- Holds a removable tap on a carboy's outlet, by hand only. Undone, it must stay on the tap.
- Datum: the joint face where the tap's inlet meets the outlet's shoulder.
- Behind it, on the outlet: male thread 1 1/8-12 (28.6 mm major, 2.117 mm pitch), 16 mm long, then a 35 mm flange.
- Ahead of it, on the tap: an inlet that widens from 24.3 mm at the face to a collar of 25.7 mm, between 10 and 25.2 mm. Beyond the collar the tube is 22.6 mm.
- The tap's barrel begins 35.5 mm ahead; the nut must come off its thread before it gets there.
- Tightened with 1 to 2 N m by wet fingers; free to turn on the tap.
- Steam at 121 °C, detergent, bleach.
- 20,000 a year.

To stay on the tap, the nut snaps over the collar. Its lip has a 24.9 mm bore and so grips 0.4 mm a side behind the 25.7 mm collar. A closed ring would have to stretch 3.2% to get there, so three slots, 14 mm long and 3 mm wide, split the end into fingers that bend instead. The slots have rounded ends. The bore round the collar is 26 mm, which lets the nut turn.

The nut is 36 mm long. It reaches 9 mm behind the joint face, where more than three turns engage, and 27 mm ahead of it. It leaves the thread after 8.2 mm, just before it would touch the barrel.

Fingers hold a sleeve 35 mm across and 20 mm long with 48 grooves; the slotted end is a hexagon of 30 mm across flats. PP springs back from the snap and stands the steam. It is injection moulded, with the thread on a core that unscrews.

The model, in build123d:

```python
"""Lock nut. Z = 0 is its thread end, 9 mm behind the joint face; Z runs towards the tap."""

from math import radians, tan
from build123d import *

BOSS_D = 28.6
NUT_D = 35
NUT_SLEEVE = 20
NUT_L = 36
NUT_AF = 30
NUT_FLUTES = 48
NUT_THREAD_L, NUT_BORE, LIP_D, LIP_L = 11, 26, 24.9, 1.8
NUT_SLOT_W = 3
NUT_SLOT_L = 14
DRAFT = tan(radians(1))


def turned(points):
    """A solid of revolution about Z through points (radius, height); a third number rounds that corner."""
    with BuildPart() as part:
        with BuildSketch(Plane.XZ) as profile:
            Polygon(*(point[:2] for point in points), align=None)
            for x, y, radius in (point for point in points if len(point) == 3):
                fillet(profile.vertices().sort_by_distance((x, y, 0))[0], radius)
        revolve(axis=Axis.Z)
    return part.part


def flutes(radius, z, length, count, depth):
    """V grooves that rise from z round a grip, leaning in with its draft."""
    with BuildSketch(Plane.XY.offset(z)) as vee:
        Polygon((radius - depth, 0), (radius + depth, -1.8 * depth), (radius + depth, 1.8 * depth), align=None)
    groove = Solid.extrude(vee.face(), (-1.5 * DRAFT * length, 0, length))
    return [groove.rotate(Axis.Z, 360 * k / count) for k in range(count)]


def nut_bore():
    """The thread, and the room for the inlet's collar up to the lip."""
    r = NUT_BORE / 2
    return turned([(0, 0), (BOSS_D / 2 + 0.8, 0), (BOSS_D / 2, 0.8), (BOSS_D / 2, NUT_THREAD_L), (r + 0.2, NUT_THREAD_L + 1.5), (r, NUT_L - LIP_L), (0, NUT_L - LIP_L)])


r, lip = NUT_D / 2, NUT_L - LIP_L
with BuildPart() as part:
    with BuildSketch(Plane.XY.offset(NUT_SLEEVE)):
        RegularPolygon(NUT_AF / 2, 6, major_radius=False, rotation=30)
    extrude(amount=NUT_L - NUT_SLEEVE, taper=1)
    add(turned([(0, NUT_SLEEVE), (r - 1, NUT_SLEEVE), (r - 1.3, NUT_L - 1.5), (r - 2.8, NUT_L), (0, NUT_L)]), mode=Mode.INTERSECT)
    add(turned([(0, 0), (r, 0), (r - DRAFT * NUT_SLEEVE, NUT_SLEEVE - 1), (r - 0.9, NUT_SLEEVE), (0, NUT_SLEEVE)]))
    add(flutes(r, 1, NUT_SLEEVE, NUT_FLUTES, 0.65), mode=Mode.SUBTRACT)
    add(nut_bore(), mode=Mode.SUBTRACT)
    add(turned([(0, lip), (LIP_D / 2, lip), (LIP_D / 2 + 0.05, lip + 1), (NUT_BORE / 2 - 0.2, NUT_L), (0, NUT_L)]), mode=Mode.SUBTRACT)
    for angle in (60, 180, 300):  # slots let the lip spring over the inlet's collar
        with BuildSketch(Plane.YZ.rotated((0, 0, angle))) as slot:
            Polygon((-NUT_SLOT_W / 2 + 0.15, NUT_L - NUT_SLOT_L), (NUT_SLOT_W / 2 - 0.15, NUT_L - NUT_SLOT_L), (NUT_SLOT_W / 2, NUT_L), (-NUT_SLOT_W / 2, NUT_L), align=None)
            fillet(slot.vertices().group_by(Axis.Y)[0], 1.3)
        extrude(amount=r, mode=Mode.SUBTRACT)

result = part.part
```
